Eight of these push buttons sit in two curved rows on a toy's remote, so we need 1.6 million a year.

Zero is the inner face of the shell, outward positive. The shell is 2.4 mm thick there, with a round 5.7 mm hole for each button. Inside, the channel along the row is 7.2 mm wide, and the next button is 8.7 mm away.

Behind each hole stands a tactile switch. Its round plunger tapers slightly, from about 3.25 mm across at -1.25 mm to 3.0 mm at its tip, which lies at +2.7 mm. It moves 0.25 mm at about 1.6 N and returns the button. The button must not hold the switch down at rest, nor fall out when the remote is shaken. Allow for a 30 N thumb push.

The plunger already reaches into the hole, so the button can be a simple cap over it: round, moulded in ABS, and dropped in from inside any way round.

Its body is 5.2 mm in the 5.7 mm hole, 0.25 mm of play a side, so it doesn't bind. It ends at 3.9 mm, 1.5 mm above the shell, and stays proud after the 0.25 mm stroke.

A 6.7 mm flange keeps it in. The flange lies 0.35 mm behind the shell at rest, so tolerances don't press the switch. It fits the 7.2 mm channel and leaves 2 mm to the next button.

The socket follows the plunger's taper with about 0.1 mm a side, which keeps the cap upright. The crown is 1.2 mm thick. A 30 N push on the 3 mm plunger tip gives 30 / 7.1 = 4 MPa, harmless for ABS.

The model, in OpenSCAD:

```openscad
// Small key. The origin is its seat in the shell; it rests on its switch's plunger.

$fn = 96;

DRAFT = 1;

KEY_SEAT = 7.8;
KEY_D = 5.2;
KEY_FLOAT = 0.35;  // between a key's flange and the shell, so that no switch is held down
PCB_TOP = -1.5;
TACT_H = 12;

pad = TACT_H + PCB_TOP - KEY_SEAT;
foot = -KEY_FLOAT - 0.9;

function lean(height, angle = DRAFT) = height * tan(angle);

module key() {
    rotate_extrude()
        polygon([
            [1.72, foot],
            [3.35, foot],
            [3.35, -KEY_FLOAT],
            [KEY_D / 2, -KEY_FLOAT],
            [KEY_D / 2 - lean(3.3), 3.3],
            [KEY_D / 2 - 0.5, 3.75],
            [0, 3.9],
            [0, pad],
            [1.62, pad]
        ]);
}

key();
```
